The rear end of a fanless 750 W hoist motor needs a part that closes the motor, holds its rear bearing and houses its brake. Datum is the end face of the motor tube, 130 mm square with a 110 mm bore. The 6203 bearing's inner face lies 12 mm inside the tube, with a wave washer of 1.9 mm fitted height behind it; the windings leave 69 mm free there. The brake's mounting face lies 5 mm outside. The brake is 87 mm across and 42.3 long, with three M4 screws on a 36 mm radius. Four M6 tie bolts pass at (-58, 37), (37, 58), (58, -37) and (-37, -58) from the axis. A brake cable arrives through a 10 mm channel, 56.5 mm out on a diagonal. A vented cap, 114 mm across, closes the end with three M4 screws on a 52 mm radius. Keep within 150 mm square and 65 mm behind the datum. Yearly need: 2,000.

Bearing seat, brake housing and cooling surface fit into one die casting of A380. Spigot and bearing seat are then cut in one set-up, so the shaft runs central in the stator but for the spigot's play in the bore: up to 0.06 mm off centre, in an air gap of 0.35 mm.

The spigot is 109.88 mm across and 3 mm long for the 110 mm bore. The bearing hub, 49 mm across at its tip, reaches in between the windings. Its 40 mm seat is 13.9 mm deep: 12 for the bearing and 1.9 for the washer.

Outside, a band 136 mm square and 27 mm deep meets the tube's end. Behind it a round wall encloses the brake in a room 107 mm wide at its floor, so there is air round its 87 mm. Forty short fins stand on that wall and taper toward the cap, which lets the die open and sheds heat from brake and bearing. The tie bolts' heads sink 5 mm into the band. A 9 mm hole leads the brake's cable through.

The part in FreeCAD (millimetres):

```python
"""Rear shield. z runs along the motor's axis toward the cap; the brief's datum, the tube's end face, lies at z = 162."""

import FreeCAD as App
import Part
from FreeCAD import Vector
import math

PZ = Vector(0, 0, 1)
NZ = Vector(0, 0, -1)
STOCK = 0.5
LEAD_IN = 0.5
PITCH = {4: 0.7}
CLEARANCE = {6: 6.6}
WAVE_WASHER = (39.6, 33.2, 0.5, 1.9)  # behind the motor's floating bearing, 70 N: outside, inside, sheet, fitted height
BEARINGS = {"6203": (17, 40, 12)}  # ISO 15


def on_z(z, spots):
    return [Vector(x, y, z) for x, y in spots]


def polar(radius, angle, about=(0, 0)):
    return about[0] + radius * math.cos(math.radians(angle)), about[1] + radius * math.sin(math.radians(angle))


def slope(angle):
    return math.tan(math.radians(angle))


BAND_SIZE = 136
STATOR_D = 110
X_SHIELD = 162
X_BRAKE = 167
X_BAND = 189
X_CAP = 215
SPIGOT_D = STATOR_D - 0.12
X_REAR_BEARING = 150
SPIGOT = 3
TIE_BOLTS, X_TIE_SEAT = [(-58, 37), (37, 58), (58, -37), (-37, -58)], 184
TUBE_NOTCH = 46
LEAD_ANGLE = 135
BRAKE_WAY = polar(56.5, LEAD_ANGLE)
BRAKE_SCREWS = [polar(36, LEAD_ANGLE + a) for a in (60, 180, 300)]
CAP_D, CAP_SCREWS = 114, [polar(52, a) for a in (90, 210, 330)]
SHIELD_FINS = range(-27, 28, 9)


def oblong(z, u0, u1, v0, v1, radius):
    """A rectangular wire with rounded corners at height z."""
    corners = [
        ((u0 + radius, v0 + radius), 180),
        ((u1 - radius, v0 + radius), 270),
        ((u1 - radius, v1 - radius), 0),
        ((u0 + radius, v1 - radius), 90),
    ]
    arcs = [[Vector(*polar(radius, angle + turn, centre), z) for turn in (0, 45, 90)] for centre, angle in corners]
    edges = []
    for arc, following in zip(arcs, arcs[1:] + arcs[:1]):
        edges.append(Part.Arc(*arc).toShape())
        edges.append(Part.LineSegment(arc[2], following[0]).toShape())
    return Part.Wire(edges)


def prism(start, end, u0, u1, v0, v1, radius, draft):
    """A rounded block along z; draft narrows it toward the end."""
    d = abs(end - start) * slope(draft)
    return Part.makeLoft([
        oblong(start, u0, u1, v0, v1, radius),
        oblong(end, u0 + d, u1 - d, v0 + d, v1 - d, radius - d),
    ], True, True)


def square_prism(start, end, size, radius, draft):
    return prism(start, end, -size / 2, size / 2, -size / 2, size / 2, radius, draft)


def boss(point, way, d, height, draft=1.5):
    """A round boss, or the pin that cores a hole: d across at its tip."""
    return Part.makeCone(d / 2 + height * slope(draft), d / 2, height, point, way)


def drilled(rows):
    """What rows of holes take away; under a blind thread the core hole runs on by three pitches."""
    cutters = []
    for name, way, points, d, depth, kind in rows:
        for point in points:
            cutter = Part.makeCylinder(d / 2, depth, point, -way)
            if kind == "tap":
                core = Part.makeCylinder((d - PITCH[d]) / 2, depth + 3 * PITCH[d], point, -way)
                cutter = cutter.fuse(core).removeSplitter()
            if kind == "bore":
                lead_in = Part.makeCone(d / 2 + LEAD_IN, d / 2, LEAD_IN, point, -way)
                cutter = cutter.fuse(lead_in).removeSplitter()
            cutters.append(cutter)
    return cutters


def ring(outside, inside, start, end):
    base = Vector(0, 0, start)
    return Part.makeCylinder(outside / 2, end - start, base).cut(Part.makeCylinder(inside / 2, end - start, base))


def cored(seats, stock=STOCK):
    """The pins that core bores, which leave stock on wall and floor."""
    return [boss(points[0] + way * (2 * stock), -way, d - 2 * stock - 0.6, depth + stock) for name, way, points, d, depth, kind in seats]


def leads(points, way, d, depth):
    """The pins that core the bosses of holes which are drilled out later."""
    return [boss(point, way, d, depth, 1) for point in points]


def wall_boss(spot, start, end):
    """A bolt's boss in one of the motor's ends, drawn out to meet the wall."""
    u, v = ((w - 6.5 - 2 * (w < -STATOR_D / 2), w + 6.5 + 2 * (w > STATOR_D / 2)) for w in spot)
    return prism(start, end, *u, *v, 6.4, 1.5)


# name, way out of the face, points, d, depth, kind: drill, flat, bore, tap, tap through
SEAT_DEPTH = BEARINGS["6203"][2] + WAVE_WASHER[3]
REAR_SHIELD_SEATS = [("6203 seat", NZ, [Vector(0, 0, X_REAR_BEARING)], 40, SEAT_DEPTH, "bore")]
REAR_SHIELD_HOLES = REAR_SHIELD_SEATS + [
    ("shaft way", NZ, [Vector(0, 0, X_REAR_BEARING + SEAT_DEPTH)], 32, 4.5, "flat"),
    ("tie bolts", NZ, on_z(X_SHIELD, TIE_BOLTS), CLEARANCE[6], X_BAND - X_SHIELD, "drill"),
    ("brake lead", NZ, on_z(X_SHIELD - SPIGOT, [BRAKE_WAY]), 9, 26, "flat"),
    ("brake screws", NZ, on_z(X_SHIELD - 4, BRAKE_SCREWS), 4, X_BRAKE - X_SHIELD + 4, "tap through"),
    ("tie bolt seats", PZ, on_z(X_BAND, TIE_BOLTS), 11, X_BAND - X_TIE_SEAT, "flat"),
    ("cap screws", PZ, on_z(X_CAP, CAP_SCREWS), 4, 10, "tap"),
]


def shield_fin(v, root, tip):
    return Part.makeLoft([
        oblong(X_BAND, root, BAND_SIZE / 2 - 1.5, v - 2.5, v + 2.5, 1),
        oblong(X_CAP - 2, root + 0.8, tip, v - 1.6, v + 1.6, 1),
    ], True, True)


def rear_shield_casting():
    face = X_SHIELD - STOCK
    casting = square_prism(X_BAND, face, BAND_SIZE, 16, 1)
    casting = casting.cut(square_prism(face, X_BAND - 4, BAND_SIZE - 7, 12, 2))
    casting = casting.fuse(boss(Vector(0, 0, X_BAND), NZ, 115, X_BAND - face)).removeSplitter()
    bosses = [boss(Vector(*BRAKE_WAY, X_BAND), NZ, 12.5, X_BAND - face)]
    bosses += [wall_boss(spot, X_BAND, face) for spot in TIE_BOLTS]
    casting = casting.fuse(bosses).removeSplitter()
    casting = casting.cut(leads(on_z(face, TIE_BOLTS), PZ, 5.3, 19))
    casting = casting.fuse(boss(Vector(0, 0, X_BAND), PZ, CAP_D + 1, X_CAP - X_BAND)).removeSplitter()
    fins = [shield_fin(v, math.sqrt(54 ** 2 - (abs(v) + 3) ** 2), 61) for v in SHIELD_FINS]
    fins += [shield_fin(TUBE_NOTCH, 44.5, 58), shield_fin(-TUBE_NOTCH, 44.5, 58), shield_fin(0, 54, 65.5).rotated(Vector(0, 0, 0), PZ, 45)]  # each corner's fork
    casting = casting.fuse([fin.rotated(Vector(0, 0, 0), PZ, angle) for angle in (0, 90, 180, 270) for fin in fins]).removeSplitter()
    casting = casting.cut(boss(Vector(0, 0, X_CAP), NZ, 107, X_CAP - X_BRAKE, 1))  # the brake's room
    casting = casting.fuse([boss(p, PZ, 8, X_CAP - X_BRAKE, 1) for p in on_z(X_BRAKE, CAP_SCREWS)]).removeSplitter()
    casting = casting.fuse(boss(Vector(0, 0, face), NZ, STATOR_D + 2 * STOCK, SPIGOT - STOCK, 3)).removeSplitter()
    casting = casting.cut(boss(Vector(0, 0, X_SHIELD - SPIGOT), PZ, 103, SPIGOT, 5))
    casting = casting.fuse(boss(Vector(0, 0, X_SHIELD), NZ, 49, X_SHIELD - X_REAR_BEARING)).removeSplitter()
    casting = casting.fuse([boss(p, NZ, 9, 4, 5) for p in on_z(X_SHIELD, BRAKE_SCREWS)]).removeSplitter()
    return casting.cut(cored(REAR_SHIELD_SEATS))


shield = rear_shield_casting()
shield = shield.cut(ring(200, SPIGOT_D, X_SHIELD - SPIGOT, X_SHIELD))
shield = shield.cut(drilled(REAR_SHIELD_HOLES))

result = shield.removeSplitter()
Part.show(result)
```
